People work beside an extruder barrel that runs at up to 250 °C, and this guard covers its front and top, lets the heat out, and lifts off by two bow handles with M5 threads 112 apart. From the barrel's gearbox end and its axis, the barrel is 1080 long with flanges 124 wide and 90 high, and its first 120 must stay free for the feed tube. Six pins with 8 mm noses carry the guard 55.5 above the axis, at 231, 591 and 951 along and 30 to either side; flanged screws close on the noses, which are 1.6 high. Heaters and their leads stand out at the back, up to 34 above the axis, and the barrel grows away from the gearbox by 2.7 mm when hot. Twelve are made a year.

Heat has to get out and fingers have to stay out, so front and top are rows of slots 4 wide with 6 mm bars between. Those beneath the handles are shorter, to leave metal for the handle screws.

I laser-cut and bend it from 1.5 mm 304, which suits the pins' 1.6 mm noses: the screws hold the sheet down but let it slide. The two holes nearest the gearbox are round. The other four are slots that allow 4.5 mm, and the barrel grows 720 × 11e-6 × 225 = 1.8 mm between the end pins.

The front reaches from 57 above the axis to 59 below, past the flanges. The rear lip is only 19 deep and ends 4 above the heaters, so their leads stay free.

The sheet clears the flanges by just 6.5 in front, so a fingertip in a wider slot could touch hot metal: the flanges lie 8 behind the outer face, and ISO 13857 asks 20 behind slots of 7. The slots are 4 wide, for which 2 is enough; at a pitch of 10, with 92 places to a row, they leave about as much open as slots of 7 at a pitch of 17 (4/10 against 7/17).

The top row leaves out the places beside the pins. At a pitch of 17, a slot 7 wide would leave a web of only 1.0 to the slots of the two middle pins, less than the sheet's thickness. Here the least web is 10.5.

The guard is 960 long, from 120 along, where the feed tube's room ends, to the barrel's outlet at 1080. One of 916 that started 126 along would end 38 short of the outlet and leave a hot flange bare, and at the other end it would bare 6 of the next hot flange.

CAD program (CadQuery, mm):

```python
"""Barrel guard. The barrel's axis is y = 0, z = 0, with the front toward -y; its gearbox end is at x = 810, and x falls toward the outlet."""

import cadquery as cq

THIN = 1.5
ZONES = 9
SEGMENT = 120
INLET_X = 810
ZONE_X = [INLET_X - SEGMENT * (k + 0.5) for k in range(ZONES)]
PORT_ZONE = 4
FLANGE_T = 18
GUARD_X, GUARD_W, GUARD_TOP, GUARD_FRONT, GUARD_BACK = (-270, 690), 140, 57, 116, 19
SLOT_X, SLOT_PITCH, SLOT_W, SLOTS = -242, 10, 4, 92  # so narrow that no fingertip reaches the flanges, 8 behind
SLOT_L, SHORT_SLOT_L, TOP_SLOT_L, TOP_SLOT_Y = 80, 52, 100, 8
SHORT_SLOTS_FROM, HANDLE_ROOM, PIN_ROOM = -70, 85, 12  # from the middle of a handle; of a pin
HANDLE_X = (64, 472)
HANDLE_Z = 31
HANDLE_SPAN = 112
PIN_X, PIN_Y, PIN_ZONES = -(SEGMENT - FLANGE_T) / 2, (-30, 30), (1, PORT_ZONE, 7)
PIN_HOLE = 8.5
PIN_SLOT = 13
PIN_SHIFT = 2
GUARD_PINS = [(ZONE_X[k] + PIN_X, y) for k in PIN_ZONES for y in PIN_Y]
CLEAR = {3: 3.4, 4: 4.5, 5: 5.5, 6: 6.6, 8: 9, 10: 11, 12: 13.5}

side, places = GUARD_W / 2, [SLOT_X + SLOT_PITCH * k for k in range(SLOTS)]
beside = [min((x - handle for handle in HANDLE_X), key=abs) for x in places]

long_slots = [(x, 0) for x, off in zip(places, beside) if abs(off) > HANDLE_ROOM]
short_slots = [
    (x, (SHORT_SLOT_L - SLOT_L) / 2)
    for x, off in zip(places, beside)
    if SHORT_SLOTS_FROM < off <= HANDLE_ROOM
]
top_slots = [(x, TOP_SLOT_Y) for x in places if all(abs(x - pin) > PIN_ROOM for pin, _ in GUARD_PINS)]
handle_holes = [(x + end * HANDLE_SPAN / 2, HANDLE_Z) for x in HANDLE_X for end in (-1, 1)]

# The bent sheet; inside radius one thickness
sheet = (
    cq.Workplane("YZ", origin=(GUARD_X[0], 0, 0))
    .polyline([
        (-side, GUARD_TOP - GUARD_FRONT),
        (-side, GUARD_TOP),
        (side, GUARD_TOP),
        (side, GUARD_TOP - GUARD_BACK),
        (side - THIN, GUARD_TOP - GUARD_BACK),
        (side - THIN, GUARD_TOP - THIN),
        (THIN - side, GUARD_TOP - THIN),
        (THIN - side, GUARD_TOP - GUARD_FRONT),
    ])
    .close()
    .extrude(GUARD_X[1] - GUARD_X[0])
    .edges("|X and >>Z[-2]").fillet(THIN)
    .edges("|X and >Z").fillet(2 * THIN)
)

front = cq.Workplane("XZ", origin=(0, -side, 0))
top = cq.Workplane("XY", origin=(0, 0, GUARD_TOP))

result = (
    sheet
    .cut(front.pushPoints(long_slots).slot2D(SLOT_L, SLOT_W, 90).extrude(-THIN))
    .cut(front.pushPoints(short_slots).slot2D(SHORT_SLOT_L, SLOT_W, 90).extrude(-THIN))
    .cut(top.pushPoints(top_slots).slot2D(TOP_SLOT_L, SLOT_W, 90).extrude(-THIN))
    .cut(top.pushPoints(GUARD_PINS[:2]).circle(PIN_HOLE / 2).extrude(-THIN))
    .cut(
        top.pushPoints([(x - PIN_SHIFT, y) for x, y in GUARD_PINS[2:]])
        .slot2D(PIN_SLOT, PIN_HOLE)
        .extrude(-THIN)
    )  # the hot barrel grows
    .cut(front.pushPoints(handle_holes).circle(CLEAR[5] / 2).extrude(-THIN))
)
```
